- This is a robot's column: it holds the shoulder drive and hides wiring. x = y = 0 is the base axis, z counts from the underside of the robot's base.
- Foot at z = 350, its pattern centred on (-18, 287.5): eight M8 screws from below at (±45, ±49.5) and (±72, ±18), 6 mm dowels at (±72, 0).
- Shoulder axis along y at x = -150, z = 860. The reducer seats at y = 204: 118 mm pilot, twelve M5 on 132 mm, flange 142 mm.
- Motor, 80 mm square and 98 mm long, at x = -102, z = 692, flange face y = 247, shaft toward -y. M5 screws ±20 along and ±50 mm across the belt line.
- Boards and cable brackets: M3 and M4 threads at y = 338.
- A lamp screws into the back at x = -22, z = 725: M10x1.
- The upper arm turns in front, its back at y = 208, and a 3 mm cover must fit between.
- Load: 395 N m about the shoulder axis or the vertical. The 69 kg arm is hoisted by two M8 eyebolts on top.
- 400 a year, indoors.

Motor, belt, boards and cable brackets all go in from the front, so the column is a deep tray with its back to the outside: front at y = 216, back at 360. I cast it in A356 in sand round one core, with 12 mm walls. The motor ends at y = 345, 3 mm from the back wall.

An open tray is weak in twist. At mid-height 395 N m gives about 3 x 395,000 / (482 x 12²) = 17 MPa, which a T6 casting bears. A 10 mm lip round the opening and two cross ribs stiffen it, and the front stays closed from the foot up to z = 410.

The foot flange is 20 mm thick, enough for a full M8 thread. The reducer sits on a 14 mm wall, whose face stands 12 mm forward of the column's front. Two ribs from the back carry the motor plate. A pad on top takes the eyebolts, with a rib below it. The front leaves 8 mm to the upper arm for the cover.

The model, in CadQuery:

```python
"""First link."""

import math
import cadquery as cq

SHOULDER_Z = 860
SHOULDER_OFFSET = 150
DRAFT = 1.2
LEAD_IN = 0.5
BOSS_R = 7
PITCH = {3: 0.5, 4: 0.7, 5: 0.8, 6: 1, 8: 1.25, 10: 1, 12: 1.75}
COLUMN_FACE, COLUMN_BACK, COLUMN_EDGE = 216, 360, 48
JOINT_Z = 350  # crank and column are two castings, so that each stands under the spindle; they meet in a fine seam
JOINT_AT = (-18, 287.5)
JOINT_OPENING = (120, 77, 12)
COLUMN_FLANGE = 20
COLUMN_WALL = 12
COLUMN_LIP = 10
COLUMN_LAND = 22
COLUMN_BOSSES = 338
J2_SEAT = 204
J2_WALL = 14
COLUMN_WINDOW_Z = 410
WINDOW_CORNER = 40
COLUMN = [(-56, 287, 55), (0, 285.5, 55), (26, 287, 55), (-38, 765, 88), (-SHOULDER_OFFSET, SHOULDER_Z, 88)]
COLUMN_RIBS, RIB_T, RIB_H = (560, 768), 9, 14
LIFTING_Z, LIFTING_Y, LIFTING_PAD = 949, (30, 76), 22  # a pad with threads for two M8 eyebolts, which come out before the robot runs
COLUMN_SCREWS = [(-137, 455), (57, 455), (-169, 600), (48, 600), (-201, 745), (38, 745)]
ENCODER_BOARD = (70, 110)
ENCODER_BOARD_AT = (-66, 490)
GYRO_BOARD = (32, 46)
COLUMN_GYRO_AT = (-105, 600)
LAMP_AT = (-22, 725)
UPPER_BACK = 208
UPPER_HUB_R = 87
R32 = {"od": 142, "pilot_d": 118, "pilot": 9, "circle": 132, "screw": 5, "count": 12}
B5 = {"pitch": 5, "hub": 8, "teeth": 14, "stand": 11, "motor_teeth": 30}
J2_TEETH, J2_BELT_TEETH = 40, 105
LARGE_SLOTS = [(x, y) for x in (-20, 20) for y in (-50, 50)]
J2_MOTOR_HEADING = -74
BRACKET_HOLES = [(0, -9), (0, 9)]
CENTRE = [(0, 0)]


def polar(radius, degrees):
    return radius * math.cos(math.radians(degrees)), radius * math.sin(math.radians(degrees))


def ring(circle, count, start=0):
    """Points on a bolt circle."""
    return [polar(circle / 2, start + 360 * k / count) for k in range(count)]


def corners(half_x, half_y, x=0, y=0):
    return [(x + a * half_x, y + b * half_y) for a, b in ((-1, -1), (1, -1), (1, 1), (-1, 1))]


def side(y, x=0, z=0, heading=0):
    """A plane across y, looking to -y; without a heading, its coordinates are x and z."""
    a, b = polar(1, heading)
    return cq.Plane(origin=(x, y, z), xDir=(a, 0, b), normal=(0, -1, 0))


def prism(plane, circles, depth, taper=0, inset=0):
    """A prism inside arcs on the circles and their common tangents."""
    rounds = [(x, y, r - inset) for x, y, r in circles]
    normals = []
    for (xa, ya, ra), (xb, yb, rb) in zip(rounds, rounds[1:] + rounds[:1]):
        dx, dy = xb - xa, yb - ya
        normals.append(math.degrees(math.atan2(dy, dx) - math.acos((ra - rb) / math.hypot(dx, dy))))
    profile = cq.Workplane(plane)
    for k, (x, y, r) in enumerate(rounds):
        turn = (normals[k] - normals[k - 1]) % 360
        arc = []
        for t in (0, 0.5, 1):
            dx, dy = polar(r, normals[k - 1] + turn * t)
            arc.append((x + dx, y + dy))
        profile = profile.lineTo(*arc[0]) if k else profile.moveTo(*arc[0])
        profile = profile.threePointArc(arc[1], arc[2])
    return profile.close().extrude(depth, taper=taper)


def turned(plane, points, *profile):
    """A profile of (radius, height) points, revolved about the plane's normal at each point."""
    tool = cq.Workplane("XZ").polyline(profile).close().revolve(360, (0, 0, 0), (0, 1, 0)).val()
    return cq.Workplane(plane).pushPoints(points).eachpoint(lambda loc: tool.moved(loc), True)


def block(x0, x1, y0, y1, z0, z1):
    return cq.Workplane("XY", origin=(x0, y0, z0)).box(x1 - x0, y1 - y0, z1 - z0, centered=False)


def posts(plane, points, height, radius=BOSS_R):
    """Bosses whose tops lie on a plane."""
    return turned(plane, points, (0, 0), (radius, 0), (radius + height * 0.03, -height), (0, -height))


def bores(plane, points, d, depth):
    return turned(plane, points, (0, 0), (d / 2, 0), (d / 2, -depth), (0, -depth))


def taps(plane, points, d, depth):
    """Blind threads with their core holes."""
    core, core_depth = (d - PITCH[d]) / 2, depth + 3 * PITCH[d]
    return turned(plane, points, (0, 0), (d / 2, 0), (d / 2, -depth), (core, -depth), (core, -core_depth),
                  (0, -core_depth - core * math.tan(math.radians(20))))


def board_holes(size):
    return corners(size[0] / 2 - 4, size[1] / 2 - 4)


def centres():
    """The distance of the pulleys that the belt's length gives."""
    b = (J2_BELT_TEETH - (J2_TEETH + B5["motor_teeth"]) / 2) * B5["pitch"] / 4
    return b + math.sqrt(b * b - ((J2_TEETH - B5["motor_teeth"]) * B5["pitch"] / math.pi) ** 2 / 8)


def seat(offset=0):
    """The plane of the J2 reducer's seat, moved along its normal."""
    return side(J2_SEAT - offset, -SHOULDER_OFFSET, SHOULDER_Z)


HUB_FACE = -R32["pilot"] - 1
MOTOR_X, MOTOR_Y = polar(centres(), J2_MOTOR_HEADING)


def motor_plate(offset=0):
    """The plane of the motor that faces the J2 reducer's input."""
    depth = HUB_FACE - B5["hub"] - B5["teeth"] - B5["stand"] + offset
    return side(J2_SEAT - depth, MOTOR_X - SHOULDER_OFFSET, MOTOR_Y + SHOULDER_Z, J2_MOTOR_HEADING + 180)


JOINT_BOLTS, JOINT_DOWELS = corners(45, 49.5) + corners(72, 18), [(-72, 0), (72, 0)]
UNDER_JOINT = cq.Plane(origin=(*JOINT_AT, JOINT_Z), xDir=(1, 0, 0), normal=(0, 0, -1))
BACK = cq.Plane(origin=(0, COLUMN_BACK, 0), xDir=(1, 0, 0), normal=(0, 1, 0))
LIFTING = cq.Plane(origin=(-SHOULDER_OFFSET, COLUMN_FACE, LIFTING_Z), xDir=(1, 0, 0),
                   normal=(0, math.sin(math.radians(DRAFT)), math.cos(math.radians(DRAFT))))
BOSS_HOLES = [
    (side(COLUMN_BOSSES, -45, 420, -90), BRACKET_HOLES, 4),  # foot bracket
    (side(COLUMN_BOSSES, 5, 476, 90), BRACKET_HOLES, 4),  # shelf bracket
    (side(COLUMN_BOSSES, -2, 600, 90), BRACKET_HOLES, 4),  # column bracket
    (side(COLUMN_BOSSES, -38, 817, 140), BRACKET_HOLES, 4),  # neck bracket
    # Each earth wire has a screw of its own, on a machined face that stays bare
    (side(COLUMN_BOSSES), [(2, 440), (-66, 580), (-66, 596), (-66, 612)], 4),
    (side(COLUMN_BOSSES, *ENCODER_BOARD_AT), board_holes(ENCODER_BOARD), 3),
    (side(COLUMN_BOSSES, *COLUMN_GYRO_AT), board_holes(GYRO_BOARD), 3),
]


def column_skin(wall=0):
    """The column's outside, or its inside behind the front wall."""
    front = COLUMN_FACE + COLUMN_LIP * bool(wall)
    skin = prism(side(front), COLUMN, front - COLUMN_BACK + wall, DRAFT, wall)
    return skin.faces(">Y").edges().fillet(COLUMN_EDGE - wall)


def first_link_body():
    pad = (
        cq.Workplane(side(COLUMN_FACE, -SHOULDER_OFFSET, LIFTING_Z - 4))
        .rect(LIFTING_PAD + 2, 8)
        .extrude(-LIFTING_Y[1] - LIFTING_PAD / 2, taper=DRAFT)
    )
    collar, seat_r = J2_SEAT - UPPER_BACK - 2, R32["od"] / 2 + 2
    hub = turned(seat(), CENTRE, (0, 0), (seat_r, 0), (seat_r + 0.5, collar), (UPPER_HUB_R - 1, collar),
                 (UPPER_HUB_R, J2_SEAT - COLUMN_FACE), (0, J2_SEAT - COLUMN_FACE))
    return column_skin().union(pad).cut(block(-300, 300, 100, 500, 100, JOINT_Z)).union(hub)


def column_window():
    """The opening in the column's face, clear of the shoulder's boss."""
    inner, clear = COLUMN_FACE + COLUMN_LIP, UPPER_HUB_R + 12
    shoulder = (
        cq.Workplane(side(inner + 4, -SHOULDER_OFFSET, SHOULDER_Z))
        .moveTo(0, -clear)
        .threePointArc((clear, 0), (0, clear))
        .lineTo(-200, clear)
        .lineTo(-200, -clear)
        .close()
        .extrude(COLUMN_LIP + 10)
    )
    return (
        prism(side(inner + 1), COLUMN, COLUMN_LIP + 3, inset=COLUMN_LAND)
        .cut(shoulder)
        .cut(block(-300, 300, 100, 500, 100, COLUMN_WINDOW_Z))
        .edges("|Y and (>Z or <X)")
        .fillet(WINDOW_CORNER / 2)
        .edges("|Y and <Z")
        .fillet(WINDOW_CORNER)
    )


def first_link_room():
    inner = COLUMN_FACE + COLUMN_LIP
    lane = [(0, 0, 46), (MOTOR_X, MOTOR_Y, 36)]  # it leaves the belt 4 mm, wherever it tracks
    room = column_skin(COLUMN_WALL).cut(block(-300, 300, 100, 500, 100, JOINT_Z + COLUMN_FLANGE))
    core = column_skin(COLUMN_WALL + RIB_H)
    for z in COLUMN_RIBS:
        room = room.cut(block(-300, 100, inner, COLUMN_BACK, z - RIB_T / 2, z + RIB_T / 2).cut(core))
    for plane, points, d in BOSS_HOLES:
        room = room.cut(posts(plane, points, 12, d + 2))
    # a rib under the eyebolts
    room = room.cut(prism(side(inner, -SHOULDER_OFFSET, LIFTING_Z), [(0, -18, 9), (0, -5, 12)], inner - COLUMN_BACK))
    for a, b in (LARGE_SLOTS[::2], LARGE_SLOTS[1::2]):  # two ribs carry the J2 motor plate
        room = room.cut(posts(motor_plate(), [a, b], 20))
        room = room.cut(prism(motor_plate(-2), [(*a, 4), (*b, 4)], -105))
    width, height, radius = JOINT_OPENING
    opening = (
        cq.Workplane("XY", origin=(*JOINT_AT, JOINT_Z))
        .rect(width, height)
        .extrude(COLUMN_FLANGE + 1, both=True)
        .edges("|Z")
        .fillet(radius)
    )
    room = room.union(opening).union(column_window())
    room = room.union(cq.Workplane(seat(4)).circle(R32["pilot_d"] / 2 - 2).extrude(-J2_WALL - 6))
    belt_room = cq.Workplane(seat(-J2_WALL)).circle(R32["od"] / 2).extrude(-10).union(prism(seat(-J2_WALL), lane, -10))
    face = seat(J2_SEAT - COLUMN_FACE)
    belt_mouth = prism(face, lane, -10).cut(cq.Workplane(face).circle(UPPER_HUB_R - 1).extrude(-10))
    return room.union(belt_room).union(belt_mouth)


pilot_r = R32["pilot_d"] / 2
holes = [
    # The pilot bore and the bolt ring that carry a reducer
    turned(seat(), CENTRE, (0, 0), (pilot_r + LEAD_IN, 0), (pilot_r, -LEAD_IN), (pilot_r, -J2_WALL), (0, -J2_WALL)),
    bores(seat(), ring(R32["circle"], R32["count"]), R32["screw"], J2_WALL),
    *[taps(plane, points, d, 8) for plane, points, d in BOSS_HOLES],
    bores(UNDER_JOINT, JOINT_BOLTS, 8, COLUMN_FLANGE),
    bores(UNDER_JOINT, JOINT_DOWELS[:1], 6, 8),
    bores(UNDER_JOINT, JOINT_DOWELS[1:], 6.1, 8),
    taps(motor_plate(), LARGE_SLOTS, 5, 11),
    taps(side(COLUMN_FACE), COLUMN_SCREWS, 4, 9),  # column cover
    taps(LIFTING, [(0, y) for y in LIFTING_Y], 8, 16),  # eyebolts
    # tooling holes and lamp
    bores(BACK, [(-SHOULDER_OFFSET, -SHOULDER_Z), (-66, -ENCODER_BOARD_AT[1]), (LAMP_AT[0], -LAMP_AT[1])], 10, COLUMN_WALL),
]

result = first_link_body().cut(first_link_room())
for pattern in holes:
    result = result.cut(pattern, clean=False)
```
